Crews lift 15 kg batteries out of an underwater vehicle by a handle at each end. The same handle also clamps the battery down. 72 are needed a year.

- It sits across the battery's flat top, which is 133 mm wide and of PVC. Two M4 threads, 14 deep, lie 61.5 mm either side of the centre line.
- Two M6 tie rods come up past the battery's sides, 75 mm from the centre line. Their nuts bear on the handle, with up to 1 kN each.
- Foam and a lifting beam leave 14 mm along the vehicle, and 48 mm of height under the beam.
- One handle may have to take the whole battery, with a jerk: 300 N.
- Wet hands, salt water.

Carrying and clamping meet in one flat piece, 12 mm thick, milled from 6061 plate and anodised. It fits the 14 mm gap, and one outline gives both grip and feet.

The opening is 84 mm wide and 26 high, for four fingers; thick gloves will be tight. The grip above it is 12 x 12, so the top stands at 38 mm, 10 under the beam. With 300 N in the middle it bends to about 25 MPa (300 × 84 / 4 over 251 mm³). The upper outside corners have a 16 mm radius, for the hand. The grip's four long edges are rounded to 3 mm, as square ones would cut into wet fingers under 15 kg. That leaves 251 mm³ of a square bar's 288, which would bend to 22 MPa. The rounding runs on down the legs, but on the outside it stops 8 mm above the feet: these stay square, so that the tie rods' nuts, 10 mm across, keep their full seat.

The feet are 10 mm thick and reach 82 mm from the centre, past the battery's side at 66.5, so the tie rods' nuts sit on them. A rod pulls 8.5 mm outside the edge: 1 kN gives 8.5 N m, or at most 68 MPa where the M4 hole leaves a section of 7.5 x 10. The M4 holes lie inboard at 61.5. The clamping force thus presses the battery down and does not rely on threads in PVC.

CAD program (CadQuery, mm):

```python
"""Pack handle."""

import cadquery as cq

SIDES = (1, -1)
CLEAR = {3: 3.4, 4: 4.5, 5: 5.5, 6: 6.6, 8: 9, 10: 11, 12: 13.5}  # ISO 273 medium
HANDLE_THICK = 12
HANDLE_HALF = 82
HANDLE_FOOT = 10
HANDLE_GRIP = (54, 38, 42, 26)
HANDLE_ROUND = (3, 18)  # radius of the grip's edges, for wet fingers; outside, it ends at this height, clear of the nuts
HANDLE_BOLT = 61.5
TIE_Y = 75


def bore(x, d):
    """A pair of holes down through the feet, at x on either side."""
    return (
        cq.Workplane("XZ", origin=(0, HANDLE_FOOT, 0))
        .pushPoints([(i * x, 0) for i in SIDES])
        .circle(d / 2)
        .extrude(HANDLE_FOOT)
    )


def make_pack_handle():
    outer, top, inner, under = HANDLE_GRIP
    radius, low = HANDLE_ROUND
    middle = (inner + outer) / 2
    bow = [(inner, under), (inner, 0), (outer, 0), (outer, top)]
    foot = [(middle, 0), (HANDLE_HALF, 0), (HANDLE_HALF, HANDLE_FOOT), (outer, HANDLE_FOOT), (outer, low), (middle, low)]

    handle = (
        cq.Workplane("XY")
        .polyline(bow + [(-x, y) for x, y in bow[::-1]])
        .close()
        .extrude(HANDLE_THICK / 2, both=True)
    )
    handle = handle.edges("|Z").edges(">>Y[1]").fillet(8)
    handle = handle.edges("|Z").edges(">Y").fillet(16)
    handle = handle.edges("|X").edges("not <Y").fillet(radius)  # runs on round the corners and down the legs

    # added after the rounding, so the nuts' seats stay square
    side = (
        cq.Workplane("XY")
        .polyline(foot)
        .close()
        .extrude(HANDLE_THICK / 2, both=True)
        .edges("|Z")
        .edges(cq.selectors.NearestToPointSelector((outer, HANDLE_FOOT, 0)))
        .fillet(3.5)
    )
    handle = handle.union(side).union(side.mirror("YZ"))

    return handle.cut(bore(HANDLE_BOLT, CLEAR[4])).cut(bore(TIE_Y, CLEAR[6]))


result = make_pack_handle()
```
